- Two of these hang a stabiliser leg under a rover's frame, one on each side of the leg, and hold its pivot pin.
- Datum: the flat underside of the frame, and the leg's centreline.
- Leg: 25 mm wide, 30 mm deep, swinging 0 to 9° nose down. Its pivot is 19 mm below the frame, on a 10 mm pin.
- Frame bolts: one M6 on each side, directly above the pin and 25 mm from the leg's centreline, with its 10 mm head underneath.
- Load: the leg pulls its pivot down with about 550 N, shared by the two.
- Loose, abrasive soil below. Four a year.

Each piece takes 275 N from a pin beside the leg to a bolt 25 mm from the leg's middle. An angle does this with no bend or weld, so I saw 35 mm lengths of 40 x 25 x 4 angle in 6061-T6 and drill two holes.

The long side hangs down with its heel face 13 mm from the leg's centreline, which leaves the leg 0.5 mm of play on each side. The 10.2 mm pin hole is 19 mm from the heel. The bolt hole is then 12 mm from the heel, and the 10 mm bolt head clears the upright side by 3 mm.

The pull tries to bend the foot: 275 N at 10 mm is 2.8 N m, and across the bolt hole the 4 mm foot sees about 37 MPa. Pin pressure is 275 / (10 x 4) = 7 MPa.

The model, in build123d:

```python
"""Leg cleat. One hangs each side of a leg, under the frame.
Drawn upside down: z = 0 lies against the frame's underside and +z points down. y = 0 is the heel face, 13 from the leg's centreline, and +y points away from the leg."""

from build123d import *

CLEAR = {3: 3.4, 4: 4.5, 5: 5.5, 6: 6.6, 8: 9, 10: 11}  # clearance holes, ISO 273 medium
PIN_HOLE = 10.2
TUBE = 25
HALF = TUBE / 2
RAIL_Y = 180
RAIL_UNDER = 150
RAIL_OUT = RAIL_Y + HALF
CROSS_Z = RAIL_UNDER - HALF
STRAP_T = 3
STRAP_WIDE = 35
STRAP_UNDER = CROSS_Z - HALF - STRAP_T
FOOT = 25
FOOT_HIGH = 40
FOOT_T = 4
LEG_Z = 103
CLEAT_GAP = HALF + 0.5
JACK_Y = RAIL_OUT + HALF


def angle_bar(start, end, legs, thickness, in_foot=(), in_upright=()):
    """An angle along x with its heel on the axis, the foot along +y and the upright along +z. Holes are (x, distance from the heel, diameter)."""
    with BuildPart() as bar:
        with BuildSketch(Plane.YZ.offset(start)):
            Rectangle(legs[0], thickness, align=Align.MIN)
            Rectangle(thickness, legs[1], align=Align.MIN)
        extrude(amount=end - start)
        for x, y, d in in_foot:
            with Locations((x, y, 0)):
                Hole(d / 2)
        for x, z, d in in_upright:
            with Locations(Pos(x, 0, z) * Rot(90, 0, 0)):
                Hole(d / 2)
    return bar.part


def both(value):
    return (-value, value)


result = angle_bar(*both(STRAP_WIDE / 2), (FOOT, FOOT_HIGH), FOOT_T, [(0, JACK_Y - RAIL_Y - CLEAT_GAP, CLEAR[6])], [(0, STRAP_UNDER - LEG_Z, PIN_HOLE)])
```
